Something has to close the mouth of each stator slot, so that no wire can touch the teeth or drop onto the rotor. The stack is 110 mm long. A slot's mouth is 2 mm wide; behind it, from a radius of 40.7 mm, the slot is 3.9 mm wide and opens to 6.2 mm at 54 mm. A 0.35 mm insulating liner already covers the floor and both sides up to 40.7 mm, and stands 2 mm out of each end of the stack. The coil lies inside it and needs all the room it can get. The winding runs on a 200 V class supply at up to 155 °C and is later impregnated; 720,000 pieces a year.

A flat strip would close the mouth but leave a bare path at each edge, where the liner ends. The wedge is therefore a U: its back spans the slot behind the mouth, and its legs run 3 mm down inside the liner. Any path from copper to tooth must go round that lap.

The back is 3.2 mm wide against a 2 mm mouth, so it can't come out toward the rotor. At 0.35 mm thick it takes little from the coil. The legs lean with the slot's sides and lie flat on the liner.

It is 114 mm long, like the liner, and so covers the stack's sharp edges by 2 mm at each end. The material is a class F grade of polyester, drawn as a profile and cut to length, which makes every piece the same without folding.

CAD program (build123d, mm):

```python
"""Slot wedge."""

import math
from build123d import *

LAMINATIONS = 220
LAMINATION_T = 0.5
STACK_L = LAMINATIONS * LAMINATION_T
SLOTS = 36
TOOTH_W = 3.2
SLOT_TOP = 40.7
SLOT_CORNER = 0.55
FILM = 0.35
FILM_LAP = 3
LINER_CUFF = 2
LINER_L = STACK_L + 2 * LINER_CUFF


def tan(angle):
    return math.tan(math.radians(angle))


SLOT_LEAN = 180 / SLOTS


def slot_half(radius, inset=0):
    """Half the width of a slot between parallel teeth."""
    return radius * tan(SLOT_LEAN) - (TOOTH_W / 2 + inset) / math.cos(math.radians(SLOT_LEAN))


def mirrored(side):
    return [(x, -y) for x, y in side] + side[::-1]


def folded_film(base, tips, inset):
    """A U of film in a slot: its back lies at the radius base, and its legs run inset from the teeth to the radius tips."""
    inner = base + math.copysign(FILM, tips - base)
    with BuildSketch() as fold:
        Polygon(*mirrored([(r, slot_half(r, inset)) for r in sorted((base, tips))]), align=None)
        Polygon(*mirrored([(r, slot_half(r, inset + FILM)) for r in sorted((inner, tips))]), align=None, mode=Mode.SUBTRACT)
        for radius, corner in ((base, SLOT_CORNER), (inner, SLOT_CORNER - FILM)):
            fillet([v for v in fold.vertices() if abs(v.X - radius) < 1e-4], corner)
    return fold.sketch


with BuildPart() as wedge:
    extrude(folded_film(SLOT_TOP, SLOT_TOP + FILM_LAP, FILM), LINER_L, dir=(0, 0, 1))

result = wedge.part
```
